- Takes the drive for a robot's wrist tilt from a belt wheel on one side of the wrist to a strain-wave reducer on the other.
- Datum: the wheel-side end.
- Belt wheel: 6 mm hexagon bore, seated at 5.5 mm, held by an end screw.
- 688 bearing (bore 8) from 6 to 11 mm. The shaft must slide in it. The bearing is in place first, and the shaft is pushed through it from the wheel side, far end first.
- Then it passes through a Ø9 bore.
- Wave generator from 117 to 125 mm: bore 8.04 mm with a flat 3.2 mm from the axis, fixed with retaining compound.
- 686 bearing (6 × 13 × 5) from 128.5 to 133.5 mm. This one fixes the shaft both ways against 74 N, and an end screw clamps its inner ring.
- Torque 1.3 N m peak, about 5,100 rpm.
- 1,000 a year.

The Ø9 bore and the Ø8 bearing settle the diameter: nominally 8 mm along most of the length, turned from hardened shaft steel.

At the wheel end a hexagon 5.96 mm across flats is milled 5.5 mm long. It leaves a shoulder for the wheel to seat on, and an M4 thread in the end takes the screw. This is the weakest place: as a tube of Ø6 with a Ø4 hole, it sees about 38 MPa at 1.3 N m.

Up to 128.5 mm the shaft is 0.02 mm under size, so it slides in the 688 bearing and only the far one locates it. There it steps down to Ø6 with a light press fit. The journal ends 0.2 mm inside the bearing, so the M3 end screw clamps the ring and not the shaft.

Play under the 688 bearing alone wouldn't do: all of that length must first pass through the bearing, whose bore is 8 mm or up to 0.008 mm less. At a full 8 mm the shaft wouldn't go in freely; at 7.98 mm it has 0.012 to 0.02 mm of play.

A milled flat, 3.2 mm from the axis, drives the wave generator. Retaining compound takes up the 0.06 mm of play and holds it along the shaft.

CAD program (build123d, mm):

```python
"""Cross shaft."""

import math
from collections import namedtuple
from build123d import *

Round = namedtuple("Round", "plane d depth above cored fit island ramp", defaults=(0, 0, False, 0, 0))  # ramp: length of a 30 degree lead-in
Flat = namedtuple("Flat", "plane size r depth above", defaults=(0,))
Holes = namedtuple("Holes", "plane spots d depth kind through above", defaults=("drill", True, 0))
Hexagon = namedtuple("Hexagon", "plane across depth")
Notch = namedtuple("Notch", "plane length depth", defaults=(1.5,))  # a 90 degree V along the plane's x
Kerf = namedtuple("Kerf", "plane r")  # a saw cut on the plane, through the +y half of a hub
Slit = namedtuple("Slit", "plane length depth")  # a round-ended slot along the plane's x
Turned = namedtuple("Turned", "outer inner", defaults=((),))  # steps of (diameter, z where it ends)
PITCH = {3: 0.5, 4: 0.7, 5: 0.8, 6: 1.0, 8: 1.25, 10: 1.5, 12: 1.75, 16: 2.0}
MIDDLE = [(0, 0)]


def px(x, way=1, y=0, z=0):
    return Plane((x, y, z), (0, 1, 0), (way, 0, 0))


def pz(z, way=1, x=0, y=0):
    return Plane((x, y, z), (1, 0, 0), (0, 0, way))


def polar(r, angle):
    return r * math.cos(math.radians(angle)), r * math.sin(math.radians(angle))


def ring(pcd, count, start=0):
    return [polar(pcd / 2, start + 360 * k / count) for k in range(count)]


def tapped(plane, spots, d, depth, through=False):
    return Holes(plane, spots, d, depth, "tap", through)


PRESS = 0.01
PLAY = 0.04
EDGE = 0.3
SLIDE = 0.02  # play of a bearing ring that is pushed in by hand, or floats
KERF_W, SLIT_W = 1, 3  # widths of a saw cut and a slot; this shaft has neither
END_GAP = 0.2  # a shaft ends this far inside what its end screw clamps
CROSS_SHAFT = Turned([(8 - SLIDE, 128.5), (6 + PRESS / 2, 133.5 - END_GAP)])  # located both ways by the 686 bearing; it goes in through the 688, and slides in it
HEX = 6
HEX_L = 5.5


def shaft_flat(height, z0, z1):
    return Flat(px(height, z=(z0 + z1) / 2), (30, z1 - z0), 3, 0, 1.5)


CROSS_SHAFT_CUTS = [Hexagon(pz(0, -1), HEX - PLAY, HEX_L), tapped(pz(0, -1), MIDDLE, 4, 10), tapped(pz(CROSS_SHAFT.outer[-1][1]), MIDDLE, 3, 7), shaft_flat(3.2, 116.9, 131)]


def outline(points, plane=Plane.XY):
    """A face through (u, v) or (u, v, corner radius)."""
    face = Face(Wire.make_polygon([p[:2] for p in points]))
    for u, v, r in (p for p in points if len(p) == 3):
        face = face.fillet_2d(r, [face.vertices().sort_by_distance((u, v, 0))[0]])
    return plane * (face if face.normal_at().Z > 0 else -face)


def oblong(w, h, r, plane=Plane.XY):
    return outline([(i * w / 2, j * h / 2, r) for i, j in ((-1, -1), (1, -1), (1, 1), (-1, 1))], plane)


def hexagon(across, plane=Plane.XY):
    return outline(ring(across / math.cos(math.pi / 6), 6, 30), plane)


def half(points):
    """The half section (r, z) of a round piece."""
    return outline(points, Plane.XZ)


def spun(points, plane):
    return plane * Solid.revolve(half(points), 360, Axis.Z)


def on(holes):
    """The place of each hole of a pattern."""
    return [holes.plane.location * Pos(*spot) for spot in holes.spots]


def drill_size(holes):
    return {"tap": round(holes.d - PITCH.get(holes.d, 0) + 0.01, 1), "ream": holes.d - 0.2}.get(holes.kind, holes.d)


def drill_depth(holes):
    """Blind holes are drilled deeper than they are tapped or reamed."""
    return holes.depth + (0 if holes.through else {"tap": 2 * PITCH.get(holes.d, 0), "ream": 1}.get(holes.kind, 0))


def removed(feature):
    """The solids that a machined feature takes away."""
    if isinstance(feature, Hexagon):
        return [Solid.extrude((hexagon(2 * feature.across, feature.plane) - hexagon(feature.across, feature.plane)).face(), feature.plane.z_dir * -feature.depth)]
    if isinstance(feature, Notch):
        vee = outline([(0, -feature.depth), (feature.depth + 1, 1), (-feature.depth - 1, 1)], Plane.YZ.offset(-feature.length / 2))
        return [feature.plane * Solid.extrude(vee, (feature.length, 0, 0))]
    if isinstance(feature, Kerf):
        return [Solid.extrude(outline([(-feature.r, 0), (feature.r, 0), (feature.r, feature.r), (-feature.r, feature.r)], pz(feature.plane.origin.Z)), feature.plane.z_dir * KERF_W)]
    if isinstance(feature, Slit):
        with BuildSketch(mode=Mode.PRIVATE) as slot:
            SlotCenterPoint((feature.length / 2, 0), (feature.length, 0), SLIT_W)
        return [feature.plane * Solid.extrude(slot.face(), (0, 0, -feature.depth))]
    if isinstance(feature, Flat):
        return [Solid.extrude(oblong(*feature.size, feature.r, feature.plane.offset(-feature.depth)), feature.plane.z_dir * (feature.depth + feature.above))]
    r, floor = feature.d / 2, -feature.depth
    if isinstance(feature, Round):
        lead_in = [(r, -feature.ramp), (r + feature.ramp * math.tan(math.pi / 6), 0)] if feature.ramp else [(r, -EDGE), (r + EDGE, 0)]
        mouth = lead_in if feature.fit else [(r, feature.above)]
        return [spun([(feature.island / 2, floor), (r, floor), *mouth, (feature.island / 2, feature.above)], feature.plane)]
    core, deep = drill_size(feature) / 2, -drill_depth(feature)
    cone = [(0, deep - core / math.tan(math.radians((118 if feature.kind == "jig" else 140) / 2)))]
    end = [*cone, (core, deep), (core, floor)] if deep < floor else cone if feature.kind in ("drill", "jig") and not feature.through else [(0, floor)]
    hole = spun([*end, (r, floor), (r, feature.above), (0, feature.above)], Plane.XY)
    return [place * hole for place in on(feature)]


def machine(features):
    """Cuts seats, pockets and holes into the part that is being built."""
    for feature in features:
        add(removed(feature), mode=Mode.SUBTRACT, clean=False)


def steps(sizes, way):
    """(r, z) along a stepped outside (way 1) or bore (way -1), each standing corner chamfered."""
    points, start = [], 0
    for k, (d, end) in enumerate(sizes):
        before, after = (way * (d - sizes[i][0]) > 4 * EDGE if 0 <= i < len(sizes) else True for i in (k - 1, k + 1))
        points += [(d / 2 - way * EDGE, start), (d / 2, start + EDGE)] if before else [(d / 2, start + (EDGE if abs(d - sizes[k - 1][0]) < EDGE else 0))]
        points += [(d / 2, end - EDGE), (d / 2 - way * EDGE, end)] if after else [(d / 2, end)]
        start = end
    return points


sizes = CROSS_SHAFT
features = CROSS_SHAFT_CUTS

bore = steps(sizes.inner, -1) if sizes.inner else [(0, 0), (0, sizes.outer[-1][1])]
with BuildPart() as part:
    revolve(half(steps(sizes.outer, 1) + bore[::-1]), Axis.Z)
    machine(features)

result = part.part
```
